Twenty hinge pins a year, please, for the joints that let an exoskeleton's legs swing sideways.

Each pin runs fore and aft between two aluminium plates, both 6 mm thick with 10 mm reamed bores, 26.2 mm apart. Between them swings a 24 mm thick arm on two flanged dry bushes, bore 12 mm, each with an 11 mm sleeve flush with the arm's face. The front plate is fitted first and should keep the pin; the rear plate is then pushed on over it. The arm swings 20° in all, slowly, at every step.

The leg tries to tilt the arm along the pin with up to 110 N m, and adds 400 N across it. No grease, no maintenance, indoors with some sweat.

The tilting moment rules. The plates' middles are 32.2 mm apart, so each end takes 110/0.0322 = 3.4 kN. At the middle of a bush, 9.6 mm further in, that bends the pin with 33 N m: about 195 MPa in a 12 mm section. The pin is stainless steel 17-4PH, bought aged to H1025. Its yield strength of about 1000 MPa is five times this stress, and it turns cleanly to the finish that a dry bush wants.

The middle is 11.98 mm across and 26.1 long, so its shoulders trap it between the plates with 0.1 mm of play. No clip or screw is needed. The front end is 10.02 mm for a press fit, the rear end 9.98 mm so that the second plate slides on. Chamfers lead both in. The steel is left bare, and needs no heat treatment after turning that could shift the fits. Blackened 42CrMo4 would be strong enough too, but without grease the blackening hardly protects it from sweat, and a rusty pin would wear out the dry bushes.

CAD program (CadQuery, mm):

```python
"""Abduction pin, of stainless steel 17-4PH, bought aged to H1025 and left bare."""

import cadquery as cq

FIT = 0.02  # off a shaft that slides into its seat
LEAD = 0.5  # lead-in chamfer
BREAK = 0.3  # broken edge
PIVOT_D = 12
PIVOT_END_D = 10
ARM_T = 24
ARM_GAP = ARM_T + 2 * 1 + 0.2  # the arm, its bushes' flanges and play
CROSSBAR_T = 6

lower_end = (
    cq.Workplane("XY")
    .workplane(offset=-CROSSBAR_T)
    .circle((PIVOT_END_D - FIT) / 2)
    .extrude(CROSSBAR_T)
    .faces("<Z")
    .edges()
    .chamfer(LEAD)
)

upper_end = (
    cq.Workplane("XY")
    .workplane(offset=ARM_GAP - 0.1)
    .circle((PIVOT_END_D + FIT) / 2)
    .extrude(CROSSBAR_T)
    .faces(">Z")
    .edges()
    .chamfer(LEAD)
)

pin = (
    cq.Workplane("XY")
    .circle((PIVOT_D - FIT) / 2)
    .extrude(ARM_GAP - 0.1)
    .faces("|Z")
    .edges()
    .chamfer(BREAK)
    .union(lower_end)
    .union(upper_end)
)

result = pin
```
